- Closes the service opening in the outer wall of a crawler's track beam. Behind it is the valve for the grease that tensions the track.
- The opening is 100 × 80 mm with 20 mm corner radii, in a flat 6 mm steel wall.
- Two M6 threads lie on the opening's long centre line, 140 mm apart, symmetric about its centre.
- It comes off whenever the track is tensioned, on site, with one spanner.
- It must keep out thrown mud and small stones. It need not be watertight, and it carries no other load.
- 400 a year.

With no load but thrown dirt, a flat plate does. It is cut by laser from 3 mm S355 and painted. That is stiff enough to stay flat between two screws, and it needs no bend or gasket.

The plate is 170 × 110 mm. It overlaps the opening by 15 mm above and below and by 35 mm at each end, where the screws sit. Each screw hole is 15 mm from the plate's end.

The holes are 7 mm for M6, so the cover goes on without fiddling even when paint has built up. A 10 mm screw passes the 3 mm plate and fills the whole 6 mm of thread in the wall. The corners are rounded to 20 mm, so no point faces the fitter. The laser leaves the edges sharp, so they are deburred all round, holes included, before painting.

The part in CadQuery (millimetres):

```python
"""Grease cover."""

import cadquery as cq

GREASE_COVER = (170, 110, 3)
GREASE_SCREWS = 140
HOLE_R, GREASE_SCREW = 20, 6


def drilled_plate(length, width, t, d=0, holes=(), corner=3):
    """A cut plate on z = 0 with through holes."""
    plate = (
        cq.Workplane("XY")
        .box(length, width, t, centered=(True, True, False))
        .edges("|Z")
        .fillet(corner)
    )
    if holes:
        plate = plate.faces(">Z").workplane(origin=(0, 0, t)).pushPoints(holes).hole(d)
    return plate


result = drilled_plate(*GREASE_COVER, GREASE_SCREW + 1, [(s * GREASE_SCREWS / 2, 0) for s in (-1, 1)], HOLE_R)
```
